This piece carries the front right corner of a small Louis XV style writing desk and forms the corner of its case. Measure from the case's outer front corner at the floor: x inward, y back, z up. Four rails, up to 40 mm deep, end against it at x = 40, at z = 331–391, 530–548, 687–703 and 722–744. An 18 mm side panel, flush with the outer face, meets it at y = 40. Drawer fronts close against its front face over x = 27–40. Its top must follow a slope that rises backward at 33 degrees from z = 744 at the front. It may bulge up to 20 mm outside the case. It bears 400 N downward, and 100 N sideways at the floor when the desk is dragged. 200 a year are needed, for heated rooms.

Leg and post are one piece of straight-grained cherry, so no joint at the knee has to take the drag. A router cuts the same cabriole profile on two adjoining faces of a square blank, just over 50 mm wide and about 770 mm long. The knee stands 10 mm proud. At 125 mm up the leg is about 27 mm square; there 100 N gives 12.5 Nm, or roughly 4 MPa. The 400 N from above stands about 16 mm off the leg's centre there, both ways, and adds about as much again.

Above the knee the post is 40 mm square, with flat faces for the rails and side. All joints are 8 mm dowels, in holes 18.5 mm deep: two for each rail and three for the side. The rail holes end 8.5 mm inward of the side's holes, so they cannot break into each other. The stopped corner bead and its groove keep to the outer 19 mm of the front face, which leaves the drawer fronts a flat face to close on.

The part in FreeCAD (millimetres):

```python
"""Front leg right. Here x runs outward from the case's outer front corner: the rails end against x = -40."""

import FreeCAD as App
import Part
from FreeCAD import Vector
from math import cos, radians, sin

WIDTH = 850
HEIGHT = 926
DECK = 744
POST, DECK_T, EDGE_R = 40, 22, 8
SIDE_T = 18
OUT = WIDTH / 2
UNDER_DECK = DECK - DECK_T
QUIRK_R, QUIRK_DEEP = 2, 1.8  # the round groove on drawers and posts
KNEE_TOP, EAR = 372, 331
LEG_OUTER = [(0, KNEE_TOP), (6, 352), (10, 320), (4.5, 260), (-3, 199), (-8, 125), (-2.5, 50), (7, 0)]
LEG_INNER = [(0, EAR), (4.5, 323), (7.5, 310), (8, 290), (5, 235), (3, 170), (6.5, 100), (13, 50), (22, 0)]
BEAD_R, BEAD_STEP, BEAD_LOW, BEAD_TOP, BEAD_PILOT, BEAD_QUIRK = 12, 1, 392, 678, 6, 17  # corner bead of the front posts
APRON_TOP, DIVIDER_T, DRAWER_PITCH = 391, 18, 157
APRON_T = POST  # reaches back to the runners
DRAWER_Z = [APRON_TOP, APRON_TOP + DRAWER_PITCH]
DIVIDER_Z, LOPER_RAIL_Z = (z + DRAWER_PITCH - DIVIDER_T for z in DRAWER_Z)
DOWEL_D = 8
DOWEL_L = 35
DOWEL_X = OUT - SIDE_T / 2
FRONT_DOWEL_Z = [440, 590, 665]
APRON_DOWELS = [(APRON_T / 2, -14), (APRON_T / 2, -40)]  # (y, z) from each rail's origin
DIVIDER_DOWELS, LOPER_RAIL_DOWELS, DECK_RAIL_DOWELS = ([(12, z), (28, z)] for z in (DIVIDER_T / 2, 8, DECK_T / 2))
FRONT_RAILS = {"Apron-1": (0, APRON_TOP, APRON_DOWELS), "Divider-1": (0, DIVIDER_Z, DIVIDER_DOWELS),
               "Loper rail-1": (0, LOPER_RAIL_Z, LOPER_RAIL_DOWELS), "Deck rail-1": (0, UNDER_DECK, DECK_RAIL_DOWELS)}
SLOPE = 33
HINGE_OUT = 1.5
FLAP = App.Placement(Vector(0, -HINGE_OUT, DECK), App.Rotation(Vector(1, 0, 0), SLOPE))
REBATE = 14
FRAME_T = 15
BED = REBATE - FRAME_T  # the slope of sides and posts, from the flap's plane

ORIGIN = Vector(0, 0, 0)
DIAGONAL = Vector(1, 1, 0)  # normal of the mirror plane between the post's two outer sides


def block(x, y, z):
    """A box between three pairs of faces."""
    return Part.makeBox(x[1] - x[0], y[1] - y[0], z[1] - z[0], Vector(x[0], y[0], z[0]))


def dowel_holes(points, direction):
    return [Part.makeCylinder(DOWEL_D / 2, DOWEL_L / 2 + 1, point, direction) for point in points]


def cabriole():
    """A front right leg up to its post: one profile cut from two sides. Origin under the post's outer corner."""
    y = 2 * POST
    outer = [Vector(x, y, z) for x, z in LEG_OUTER]
    inner = [Vector(x - POST, y, z) for x, z in reversed(LEG_INNER)]
    corner = Vector(-POST, y, KNEE_TOP)

    outer_curve = Part.BSplineCurve()
    outer_curve.interpolate(outer)
    inner_curve = Part.BSplineCurve()
    inner_curve.interpolate(inner)
    profile = Part.Wire([
        outer_curve.toShape(),
        Part.LineSegment(outer[-1], inner[0]).toShape(),
        inner_curve.toShape(),
        Part.LineSegment(inner[-1], corner).toShape(),
        Part.LineSegment(corner, outer[0]).toShape(),
    ])
    front = Part.Face(profile).extrude(Vector(0, -3 * POST, 0))
    return front.common(front.mirror(ORIGIN, DIAGONAL))


def bead_quirk():
    """The groove beside the corner bead, on the post's front."""
    y = QUIRK_DEEP - QUIRK_R
    low, high = BEAD_LOW - BEAD_QUIRK, BEAD_TOP + BEAD_QUIRK
    r = BEAD_QUIRK - 1
    d = r * (1 - cos(radians(45)))  # from the square corner to the middle of the arc, in x and z

    start, end = Vector(15, y, low), Vector(15, y, high)
    low_in, low_up = Vector(r - BEAD_QUIRK, y, low), Vector(-BEAD_QUIRK, y, low + r)
    high_up, high_in = Vector(-BEAD_QUIRK, y, high - r), Vector(r - BEAD_QUIRK, y, high)
    path = Part.Wire([
        Part.LineSegment(start, low_in).toShape(),
        Part.Arc(low_in, Vector(d - BEAD_QUIRK, y, low + d), low_up).toShape(),
        Part.LineSegment(low_up, high_up).toShape(),
        Part.Arc(high_up, Vector(d - BEAD_QUIRK, y, high - d), high_in).toShape(),
        Part.LineSegment(high_in, end).toShape(),
    ])
    profile = Part.Wire([Part.makeCircle(QUIRK_R, start, Vector(1, 0, 0))])
    return path.makePipeShell([profile], True, False)


def bead_cut():
    """The room round the stopped corner bead."""
    x = BEAD_PILOT / 2 - BEAD_STEP
    c = BEAD_R + BEAD_STEP  # the bead's centre is at (-c, c)
    a = BEAD_R * sin(radians(45))

    first, last = Vector(-c, BEAD_STEP, BEAD_LOW), Vector(-BEAD_STEP, c, BEAD_LOW)
    bead = Part.Arc(first, Vector(a - c, c - a, BEAD_LOW), last).toShape()
    sides = Part.makePolygon([
        last,
        Vector(x, c, BEAD_LOW),
        Vector(x, c - POST, BEAD_LOW),
        Vector(-c, c - POST, BEAD_LOW),
        first,
    ])
    section = Part.Face(Part.Wire([bead] + sides.Edges))

    end = section.revolve(Vector(x, 0, BEAD_LOW), Vector(0, -1, 0), 180)
    other_end = end.mirror(Vector(0, 0, (BEAD_LOW + BEAD_TOP) / 2), Vector(0, 0, 1))
    return section.extrude(Vector(0, 0, BEAD_TOP - BEAD_LOW)).multiFuse([end, other_end]).removeSplitter()


leg = block((-POST, 0), (0, POST), (BEAD_TOP, HEIGHT))
leg = leg.makeFillet(EDGE_R, [e for e in leg.Edges if e.BoundBox.XMin > -1 and e.BoundBox.YMax < 1])
leg = leg.multiFuse([block((-POST, 0), (0, POST), (KNEE_TOP, BEAD_TOP)), cabriole()]).removeSplitter()

above_slope = block((-HEIGHT / 2, HEIGHT / 2), (-HEIGHT / 2, HEIGHT / 2), (BED, BED + HEIGHT))
above_slope.Placement = FLAP
leg = leg.cut(above_slope)
leg = leg.cut(bead_cut())

groove = bead_quirk()
leg = leg.cut(groove).cut(groove.mirror(ORIGIN, DIAGONAL))

leg = leg.cut(dowel_holes([Vector(-POST, y + dy, z + dz) for y, z, dowels in FRONT_RAILS.values() for dy, dz in dowels],
                          Vector(1, 0, 0)))
leg = leg.cut(dowel_holes([Vector(DOWEL_X - OUT, POST, z) for z in FRONT_DOWEL_Z], Vector(0, -1, 0)))

result = leg
Part.show(result)
```
